On a lift truck's carriage, two crosswise rails carry a head that moves sideways. Under an overhung load the head pushes the upper rail one way and the lower rail the other, with up to 30 kN; this part ties the rails and the two side cheeks together against that. The cheeks' inner faces are 624 mm apart. In heights from one datum, the bar behind the lower rail ends at 590, and the upper rail's rear flange runs from 1,075 to 1,125. Both rails' rear faces lie in one plane, and a motor on the head passes 23 in front of it. Two toothed racks, fitted after welding, have their backs in that plane too, from 550 to 614 and from 1,011 to 1,075. A strut between the cheeks, 12.7 thick and from 953 to 966, is welded to this part's rear face. The carriage is lifted on every cycle, so mass counts. Sixty a year.

The forces lie in one plane, so a flat plate in that plane carries them best. It is S355, 9.53 thick, laser-cut to 624 × 505. It stands on the lower bar, fits between the cheeks, and laps 20 up the upper rail's rear flange, which gives a long weld on every side. It lies wholly behind the rails' rear plane, so the passing motor keeps its 23 mm. The racks lie flat against its front face, so all its welds are made from behind: a bead in front would hold the racks off.

A window of 380 × 310 saves 8.6 kg. It leaves an upright strip 122 wide on each side. If these two strips alone carried the 30 kN, each would bend under 15 kN × 0.155 m = 2.3 kN m. With a section modulus of 9.53 × 122² / 6 = 23,600 mm³ that is 98 MPa, well inside S355.

The window's corners have a 60 radius, because that is where such a frame would crack first. It sits low in the plate: 130 remains above it, but only 65 below, where the heavy bar stiffens the edge. The strut runs behind the window's top edge and across its upper corners, so it is welded only to the outer 122 on each side, clear of them.

CAD program (CadQuery, mm):

```python
"""Carriage web."""

import cadquery as cq

T10 = 9.53
T19 = 19.05
MAST_HALF = 490
CHANNEL_H = 50
NEST_GAP = 3
CARRIAGE_X = MAST_HALF - 3 * (CHANNEL_H + NEST_GAP)
LOWER_RAIL_Z = 550
UPPER_RAIL_Z = 1075
RACK = 40
STIFFENER_Z = LOWER_RAIL_Z + RACK

window = (
    cq.Workplane("XZ")
    .center(0, 810)
    .rect(380, 310)
    .extrude(T10)
    .edges("|Y")
    .fillet(60)
)

web = (
    cq.Workplane("XZ")
    .center(0, (STIFFENER_Z + UPPER_RAIL_Z + 20) / 2)
    .rect(2 * (CARRIAGE_X - T19), UPPER_RAIL_Z + 20 - STIFFENER_Z)
    .extrude(T10)
    .cut(window)
)

result = web
```
